In our exhaust clamp the tightening bolt passes through a swivelling T, built from two identical pieces that meet on the plane of the bolt's axis and the pivot axis. You are designing that piece, 100,000 a year, and it has to be cheap.

All distances are from the pivot axis. The cross arm turns in a band loop of 10.35 mm bore and 22 mm width. The stem leaves through an 11 mm slot. A cap of 9.9 mm bore, with a 0.3 mm inside corner, is pressed over the stem's end and seats 19.5 mm out. It pushes along the stem with 4.7 kN, at worst 6.8 kN.

The 6.35 mm threaded bolt runs down the stem's centre, across the pivot and out on the far side. When tight, the arm also rests on the clamp ring with about 2.5 kN, along a line 1 mm past the pivot axis on that far side. Conditions: 350 °C, salt, vibration.

Half of a hollow T can be pressed from strip with no undercut, and one die makes both halves. That is far cheaper than turning and cross-drilling a solid T.

I choose quarter-hard 301, 1.5 mm thick. It forms well, and the wall has to take the load from the ring. The outside is 10 mm, for 0.35 mm of play in the loop. The bore is 7 mm, 0.65 mm over the bolt, so the wall can give a little before it touches the thread.

The stem's end is coined at its outer corner to sit inside the cap's 0.3 mm radius. About 34 mm² of end face remains over both halves: 138 MPa at 4.7 kN and 200 MPa at 6.8 kN.

A 7.6 mm notch lets the bolt out on the far side. It starts 2 mm from the pivot axis, leaving 1 mm of wall beyond the line of contact. The 7 mm bore runs on through the notch's lip. Outside, stem and arm blend with a 1 mm radius.

The model, in FreeCAD:

```python
"""Trunnion half."""

import math

import FreeCAD as App
import Part
from FreeCAD import Vector

BAND_W = 22
TRUNNION_D, STEM_L, CROTCH_R = 10, 19.5, 1
TRUNNION_T = 1.5
PORT_W, PORT_AT = 7.6, 2  # the notch through which the bolt comes in; it stops 1 short of where the wall beds
PORT_BORE = TRUNNION_D - 2 * TRUNNION_T  # the stem's bore runs on through the notch's lip, clear of the thread
CAP_BEND = 0.3  # restruck, so that the nut has a flat seat right over the stem's wall


def half_tee(radius, stem=STEM_L, arm=BAND_W / 2):
    """Half of a solid T of round arms, standing on z = 0: the stem along -x, the cross arm along y."""
    outline = Part.makePolygon([
        Vector(-stem, -radius, 0),
        Vector(-radius, -radius, 0),
        Vector(-radius, -arm, 0),
        Vector(radius, -arm, 0),
        Vector(radius, arm, 0),
        Vector(-radius, arm, 0),
        Vector(-radius, radius, 0),
        Vector(-stem, radius, 0),
        Vector(-stem, -radius, 0),
    ])
    tee = Part.Face(outline).extrude(Vector(0, 0, radius))

    corners = [Vector(-radius, side * radius, radius / 2) for side in (-1, 1)]
    crotch = [e for e in tee.Edges if any(e.CenterOfMass.isEqual(c, 1e-4) for c in corners)]
    tee = tee.makeFillet(TRUNNION_D / 2 + CROTCH_R - radius, crotch)

    # the top edges, save those at the three open ends
    top = []
    for edge in tee.Edges:
        c = edge.CenterOfMass
        if c.z > radius - 1e-4 and c.x > -stem + 1e-4 and abs(c.y) < arm - 1e-4:
            top.append(edge)
    return tee.makeFillet(radius - 0.02, top)


def stem_nose():
    """The corner that is coined off the stem's end, so that it beds in the cap."""
    x, y = -STEM_L + CAP_BEND, TRUNNION_D / 2 - CAP_BEND
    bend = CAP_BEND + 0.02
    start, end = Vector(x, y + bend, 0), Vector(x - bend, y, 0)
    middle = Vector(x - bend * math.sqrt(0.5), y + bend * math.sqrt(0.5), 0)
    lines = Part.makePolygon([
        start,
        Vector(x, y + TRUNNION_D, 0),
        Vector(x - TRUNNION_D, y + TRUNNION_D, 0),
        Vector(x - TRUNNION_D, y, 0),
        end,
    ])
    profile = Part.Wire(lines.Edges + [Part.Arc(end, middle, start).toShape()])
    return Part.Face(profile).revolve(Vector(0, 0, 0), Vector(1, 0, 0), 360)


outside, inside, nose = half_tee(TRUNNION_D / 2), half_tee(TRUNNION_D / 2 - TRUNNION_T), stem_nose()
notch = Part.makeCylinder(PORT_W / 2, TRUNNION_D, Vector(PORT_AT + PORT_W / 2, 0, 0))
bore = Part.makeCylinder(PORT_BORE / 2, TRUNNION_D)
bore.Placement = App.Placement(Vector(0, 0, 0), App.Rotation(Vector(0, 1, 0), 90))

result = outside.cut(inside).cut(nose).cut(notch).cut(bore).removeSplitter()
Part.show(result)
```
